- Keep dust and splashes out of the gap between a robot joint's housing and the link that it turns, to IP54.
- The link's face is the datum. A 108 mm round seat stands up from it, 4 mm long, and turns with the link.
- The housing's end face is 2 mm above the datum. It is finish-turned and runs from 111 to 120 mm across.
- The housing turns against the link at up to 180°/s, a full turn each way.
- The seal must not stand out beyond 120 mm, or load the joint noticeably.
- It goes on over the end of the seat, before the link is fitted.
- 1,000 a year.

Only 2 mm of height is free, and one side moves, so a plain ring squeezed in the gap would drag. A V-ring does the job: its body turns with the link and only a thin lip touches the housing. I mould it in NBR, which stretches over the seat.

The bore is moulded at 106.7 mm, 1.2% under the seat, so it grips without glue. The body is 1.4 mm thick and stays 0.6 mm clear of the housing. From it a lip reaches 2.5 mm outward and rises to 2.4 mm, so the housing bends it by 0.4 mm. The lip's edge is 0.9 mm thick.

As moulded, the lip ends at 116 mm across. Stretched on and bent down, it runs about 1 mm inside the housing's edge, on the finished face. Rubbing speed there is 3.14 × 0.059 = 0.19 m/s.

CAD program (FreeCAD, mm):

```python
"""Large seam seal."""

import FreeCAD as App
import Part
from FreeCAD import Vector

R, GEAR_R = 60, 55
SEAM = 2
EDGE = 0.3
SEAL_GRIP = 0.65
LIP, LIP_RISE, LIP_T, LIP_BEND = 2.5, 1.5, 0.9, 0.4  # a seam seal's lip: its reach, its rise, its edge, and how far the housing bends it
LIP_IN = 2  # it is moulded so far inside the housing's outside; stretched on and bent, it runs 1 mm inside
FLANGE_R = GEAR_R - 1


def section(points):
    """The half section (r, z) of a round piece, ready to revolve about Z."""
    corners = [Vector(r, 0, z) for r, z in points]
    return Part.Face(Part.makePolygon(corners + corners[:1]))


def seam_seal_section(seam):
    """A V-ring on the output flange, whose thin lip runs on the housing's end; z = 0 is its back."""
    r, bore, body, tip = R - LIP_IN, FLANGE_R - SEAL_GRIP, seam - 0.6, seam + LIP_BEND
    root = round(tip - LIP_T - LIP_RISE, 2)
    return [(bore, 0), (r - LIP, root), (r, tip - LIP_T), (r, tip), (r - EDGE, tip), (r - EDGE - (tip - body) * LIP / LIP_RISE, body), (bore, body)]


points = seam_seal_section(SEAM)

result = section(points).revolve(Vector(0, 0, 0), Vector(0, 0, 1), 360)
Part.show(result)
```
